Each bogie of our ceiling vehicle is built on one plate. Datum: swivel axis, x toward the nose, z = 0 at the plate's underside.

Below it:
- pivot housing, 62 × 54 mm, with a 50 mm spigot passing up through; M5 at ±25, ±21; one 4 mm dowel at 27, −11
- axle blocks: M6 at ±16, ±89; 4 mm dowels at ±7, ±89
- guide rails along y at x ±48, M3
- wheel posts at x 118, y ±82 to ±106; M5 at y ±88 and ±100
- steering rollers, 49 mm across, on a carriage that slides on the guide rails (the program calls both "branch"); drawn in, they stand at ±80, ±107.5 and reach z 2
- buffer for the carriage's stop screws: M4 at −73, ±40; its two sensors: M3 at −82, ±69
- earth brush's lead: M4 at 140, 60.

Above it:
- motor stands: M6 at ±55, ±66
- gear motor at x 92: 16 mm spigot, M3 on a 26 mm circle. Its crank turns 1 mm under the plate.
- earth lead: M4 at −62, 0
- cable posts: M4 at −55, ±34; tie mount: M4 at 58, −9
- cable ties: 4.5 mm holes at 62, ±36 and ±56; at −90, ±6; at −102, ±50.

The nose guard's cheeks, 154 mm apart, start at x 153. The 80 mm wheels have their axle at z −18 and inner faces at y ±107. Their brakes, 64 mm across on the same axle, begin at y ±105. One wheel may carry 500 N at y 119. Weight matters. 600 a year.

The housing, axle blocks and guide rails take their places from this plate, so it is milled from 12 mm 6061-T6 with its bores and dowel holes. Each axle block gets one round dowel hole and one slot, so that two pins can't fight over their spacing.

A wheel's 500 N acts 119 − 27 = 92 mm outside the housing: 46 N m. If only the 62 mm beside the housing carried it, the stress would be 46,000 / (62 × 12² / 6) = 31 MPa, far below yield.

The edge runs at y 104 beside the wheels, 3 mm clear of them and 1 mm clear of their brakes, and widens to 107 to cover the wheel posts.

Four pockets, 54 mm across and 3 mm deep, make room for the drawn-in rollers and leave 1 mm over their studs. The gear motor's M3 heads are sunk 4 mm from below, as the crank would strike them.

The thickness also gives room for M4 threads in the edges, which hold the nose guard. A 46 × 80 mm window near the nose saves 0.12 kg.

The part in build123d (millimetres):

```python
"""Bogie plate."""

import math
from build123d import *

def grid(xs, ys):
    return [(x, y) for x in xs for y in ys]


def both(half, middle=0):
    return (middle - half, middle + half)


def polar(radius, angle):
    return (radius * math.cos(math.radians(angle)), radius * math.sin(math.radians(angle)))


def circle(diameter, count, start=0):
    return [polar(diameter / 2, start + 360 * k / count) for k in range(count)]


def row(pitch, count, middle=0):
    return [middle + pitch * (k - (count - 1) / 2) for k in range(count)]


def swung(points, angle):
    c, s = polar(1, angle)
    return [(c * x - s * y, s * x + c * y, *radius) for x, y, *radius in points]


def about(centres, pattern):
    return [(cx + x, cy + y) for cx, cy in centres for x, y in pattern]


def mount_screws(mounts):
    return [spot for x, y, heading, _ in mounts.values() for spot in about([(x, y)], swung([MOUNT_SCREW], heading))]


def tie_holes(ties):
    """A hole on each side of the bundle."""
    return [spot for x, y, heading, bundle in ties for spot in about([(x, y)], swung(grid([0], both(bundle / 2 + TIE_HOLE - 1)), heading))]


CLEAR = {2.5: 2.9, 3: 3.4, 4: 4.5, 5: 5.5, 6: 6.6}
GUIDE = {12: (8, 25, 13, 35, 27, grid(both(7.5), both(10))), 15: (10, 40, 16, 43, 32, grid(both(10), both(12.5)))}
GEARMOTOR_PILOT = 16
GEARMOTOR_SCREWS = circle(26, 4, 45)
SENSOR_FACE = 9
EDGE_TAP_DEEP = 12  # M4 in a plate's edge
TIE_HOLE = 4.5
MOUNT_SCREW = (-9, 0)
PLATE_T = 12
HOUSING_SPIGOT = 50
HOUSING_SCREWS = grid(both(25), both(21))
DOWEL, HOUSING_DOWELS, AXLE_BLOCK_DOWELS = 4, [(27, -11), (-27, 11)], grid(both(7), [0])
AXLE_BLOCK_Y, AXLE_WEB_Y, AXLE_BLOCK_SCREWS = 89, (97, 105), grid(both(16), [0])  # the branch carriage passes inside the web
AXLE_SCREW_SUNK = 1.5  # the tips end inside the flange, 3.5 over the carriage
ROLLER_X = 80
BRANCH_ROLLER_Y = 137.5
ROLLER = {"Guide": (56, 45, 11), "Branch": (49, 37, 11), "Gap": (45, 36, 14)}  # tyre, hub, width
ROLLER_RELIEF = 3
BRANCH_RAIL_X = 48
BRANCH_RAIL_HOLES = row(GUIDE[12][1], 4)
BRANCH_RAIL_SCREWS = grid(both(BRANCH_RAIL_X), BRANCH_RAIL_HOLES)
CRANK_X = 92
CRANK_R = 30
BUFFER_X, BUFFER_SCREW_Y, STOP_SCREW_Y = -73, both(40), 99
BRANCH_SENSORS = grid([BUFFER_X - SENSOR_FACE], both(STOP_SCREW_Y - CRANK_R))  # each looks down on a stop screw's head at the buffer
AUX_X = 118
AUX_SCREW_Y = (88, 100)
STAND_BOLT_X = both(55)
STAND_Y = 66
GUARD_T = 2
GUARD_Y = 79
GUARD_SCREW_X = (159, 169)
BOGIE_EARTH = (-62, 0)
BRUSH_EARTH = (140, 60)
BOGIE_MOUNTS = {"cross tie": (58, 0, 90, 4)}
TRUNK_TIES, LOOM_TIE = [(62, y, 0, 13) for y in both(46)], (-90, 0, 0, 5)  # on a bogie plate, which serves at both ends
EDGE_TIE_HOLES = grid([-102], both(50))  # these ties go round its edge
LOOP_POSTS = grid([-55], both(34))
UP = (0, 0, 1)
FAR = (0, 1, 0)
RIGHT = (1, 0, 0)
CENTRE = [(0, 0)]
CUT = Mode.SUBTRACT


def outline(points):
    """A sketch through corners (x, y) or (x, y, radius)."""
    with BuildSketch() as sketch:
        Polygon(*[p[:2] for p in points], align=None)
        for x, y, *radius in points:
            if radius:
                fillet(sketch.vertices().sort_by_distance((x, y, 0))[0], radius[0])
    return sketch.sketch


def rectangle(xs, ys, *radius):
    return [(xs[0], ys[0], *radius), (xs[1], ys[0], *radius), (xs[1], ys[1], *radius), (xs[0], ys[1], *radius)]


def mirrored_y(half):
    """Closes an outline that is given on one side of the x axis."""
    return half + [(x, -y, *r) for x, y, *r in reversed(half)]


def push(sketch, span, axis="Z", mode=Mode.ADD):
    """Extrudes a sketch over a span. Its coordinates are y, z along X; x, z along Y; x, y along Z."""
    start, end = sorted(span)
    plane, way = {"X": (Plane.YZ.offset(start), RIGHT), "Y": (Plane.XZ.offset(-start), FAR), "Z": (Plane.XY.offset(start), UP)}[axis]
    extrude(plane * sketch, end - start, dir=way, mode=mode)


def prism(points, span, axis="Z", mode=Mode.ADD):
    push(outline(points), span, axis, mode)


def block(xs, ys, zs, radius=None, mode=Mode.ADD):
    prism(rectangle(xs, ys, *[radius] * bool(radius)), zs, mode=mode)


def rod(diameter, span, at=CENTRE, axis="Z", mode=Mode.ADD):
    with BuildSketch() as sketch:
        with Locations(*at):
            Circle(diameter / 2)
    push(sketch.sketch, span, axis, mode)


def holes(diameter, span, at=CENTRE, axis="Z"):
    rod(diameter, span, at, axis, CUT)


def slots(length, width, span, at=CENTRE, axis="Z", angle=0, mode=CUT):
    with BuildSketch() as sketch:
        with Locations(*at):
            SlotOverall(length, width, rotation=angle)
    push(sketch.sketch, span, axis, mode)


def dowel_pair(diameter, span, at):
    """A reamed hole for the first dowel, and a slot that points to it for the second."""
    (x0, y0), (x1, y1) = at
    holes(diameter, span, at[:1])
    slots(diameter + 1.5, diameter, span, at[1:], angle=math.degrees(math.atan2(y1 - y0, x1 - x0)))


through, side, tongue = (0, PLATE_T), AXLE_WEB_Y[1] - 1, GUARD_Y - GUARD_T
motor_screws, axle_screws = about([(CRANK_X, 0)], GEARMOTOR_SCREWS), about(grid([0], both(AXLE_BLOCK_Y)), AXLE_BLOCK_SCREWS)
with BuildPart() as part:
    prism(mirrored_y([(174, tongue), (148, tongue, 4.5), (148, 90), (131, 107), (53, 107), (44, side, 8), (-31, side), (-44, 86, 8), (-108, 86, 6)]), through)
    holes(ROLLER["Branch"][0] + 5, (0, ROLLER_RELIEF), grid(both(ROLLER_X), both(BRANCH_ROLLER_Y - CRANK_R)))
    block((116, 162), both(40), through, 8, CUT)
    holes(DOWEL, through, HOUSING_DOWELS[:1])
    for y in both(AXLE_BLOCK_Y):
        dowel_pair(DOWEL, through, about([(0, y)], AXLE_BLOCK_DOWELS))
    holes(HOUSING_SPIGOT, through)
    holes(GEARMOTOR_PILOT + 0.1, through, [(CRANK_X, 0)])
    holes(CLEAR[3], through, motor_screws)
    holes(6.5, (0, 4), motor_screws)
    holes(CLEAR[4], through, grid([BUFFER_X], BUFFER_SCREW_Y))
    holes(CLEAR[5], through, HOUSING_SCREWS + [(AUX_X, side * y) for side in both(1) for y in AUX_SCREW_Y])
    holes(CLEAR[6], through, axle_screws)
    holes(11, (PLATE_T - AXLE_SCREW_SUNK, PLATE_T), axle_screws)
    holes(6, through, grid(STAND_BOLT_X, both(STAND_Y)))
    holes(3, through, BRANCH_RAIL_SCREWS + BRANCH_SENSORS)
    holes(4, through, [BOGIE_EARTH, BRUSH_EARTH, *LOOP_POSTS, *mount_screws(BOGIE_MOUNTS)])
    holes(TIE_HOLE, through, tie_holes([*TRUNK_TIES, LOOM_TIE]) + EDGE_TIE_HOLES)
    for edge in both(tongue):
        holes(4, both(EDGE_TAP_DEEP, edge), grid(GUARD_SCREW_X, [PLATE_T / 2]), "Y")

result = part.part
```
